- One sheet of a servo motor's stator core, 45 mm long and made of 90 sheets; 180,000 sheets a year.
- Rotor inside: Ø98.6 over its band, eight magnets, 2,000 rpm.
- Twelve coils, one round each tooth, lie between 54.6 and 68.6 mm radius. Their openings are 13.8 wide, with a 0.4 liner on each side.
- Wire enters from the bore.
- Aluminium frame outside, bored 160 and heated to 200 °C for fitting. It must still grip the core at 110 °C.
- A radial 3 mm pin through the frame reaches in to 76 mm radius and stops the core from turning.
- Peak torque 28.6 N·m.

Eight poles at 2,000 rpm reverse the flux at 133 Hz, so the core is stacked from 0.5 mm electrical steel, M400-50A. At 180,000 sheets a year a progressive die pays. The strip carries a bonding varnish, which makes the stack one piece as it leaves the die; so the pin, which meets only six sheets, holds them all.

The bore is 100, for a 0.7 mm gap to the rotor. The liners leave a tooth 13 wide. Each tooth's flux splits two ways behind the slots, so the back iron needs at least 6.5; it has 8.8. The tooth tips spread to hold the coils and leave a 3 mm mouth for the wire.

The outside is 160.25. Between 20 and 110 °C aluminium outgrows steel by about 160 x 0.0000114 x 90 = 0.16 mm, so some 0.09 of grip remains.

The pin's notch is 3 wide with its floor at 75.2 mm radius, so the pin doesn't bottom. It lies behind a tooth, where there is more iron than behind a slot.

The part in FreeCAD (millimetres):

```python
"""Stator lamination."""

import math

import FreeCAD as App
import Part
from FreeCAD import Vector

MOTOR_HALF = 88
SLOTS = 12
STATOR_D = 160
STATOR_BORE = 100
LAMINATION_T = 0.5
STATOR_SHRINK = 0.25  # put in at 200 C; at 110 C the frame still grips by 0.09, and it lets go at 157 C
STATOR_PIN = (3, 12, 0.6)  # ISO 8752: diameter, length, wall; it clocks the stack
SLOT_FLOOR_R, TOOTH_W, SHOE_R, SLOT_MOUTH = 71.5, 13, 53, 3

Z = Vector(0, 0, 1)


def turned_by(points, angle):
    c, s = math.cos(math.radians(angle)), math.sin(math.radians(angle))
    return [(p[0] * c - p[1] * s, p[0] * s + p[1] * c, *p[2:]) for p in points]


def mirrored(points):
    return [(-p[0], *p[1:]) for p in reversed(points)]


def outline(points):
    """A closed outline on the XY plane, with its corners rounded."""
    corners = []
    for before, p, after in zip(points[-1:] + points[:-1], points, points[1:] + points[:1]):
        corner = Vector(p[0], p[1], 0)
        if len(p) < 3:
            corners.append([corner])
            continue
        radius = p[2]
        back = (Vector(before[0], before[1], 0) - corner).normalize()
        ahead = (Vector(after[0], after[1], 0) - corner).normalize()
        half = back.getAngle(ahead) / 2
        reach = radius / math.tan(half)
        middle = corner + (back + ahead).normalize() * (radius / math.sin(half) - radius)
        corners.append([corner + back * reach, middle, corner + ahead * reach])

    edges = []
    for corner, following in zip(corners, corners[1:] + corners[:1]):
        if len(corner) == 3:
            edges.append(Part.Arc(*corner).toShape())
        edges.append(Part.LineSegment(corner[-1], following[0]).toShape())
    return Part.Face(Part.Wire(edges))


def slot_outline(mouth_r):
    """One slot, between the teeth at -15 and +15 degrees."""
    half = 180 / SLOTS
    shoe, root = turned_by([(SHOE_R, -TOOTH_W / 2), (math.sqrt(SLOT_FLOOR_R**2 - TOOTH_W**2 / 4) - 1, -TOOTH_W / 2, 1)], half)
    side = [(mouth_r, SLOT_MOUTH / 2), (SHOE_R - 1.2, SLOT_MOUTH / 2), shoe, root]
    return [*side, (SLOT_FLOOR_R + 0.5, 0, 30), *[(p[0], -p[1], *p[2:]) for p in side[::-1]]]


def stator(outside, bore):
    first = 180 / SLOTS
    disc = Part.makeCylinder(outside / 2, LAMINATION_T)
    # the seam of the bore lies in the mouth of the first slot
    ring = disc.cut(Part.makeCylinder(bore / 2, LAMINATION_T).rotated(Vector(), Z, first))
    slot = outline(slot_outline(STATOR_BORE / 2 - 2)).extrude(Z * LAMINATION_T)
    return ring.cut([slot.rotated(Vector(), Z, first + i * 360 / SLOTS) for i in range(SLOTS)])


def pin_notch():
    side = [(STATOR_PIN[0] / 2, MOTOR_HALF - STATOR_PIN[1] - 0.8, 0.5), (STATOR_PIN[0] / 2, STATOR_D / 2 + 0.5)]
    return outline(side + mirrored(side))


lamination = stator(STATOR_D + STATOR_SHRINK, STATOR_BORE)
lamination = lamination.cut(pin_notch().extrude(Z * LAMINATION_T))

result = lamination
Part.show(result)
```
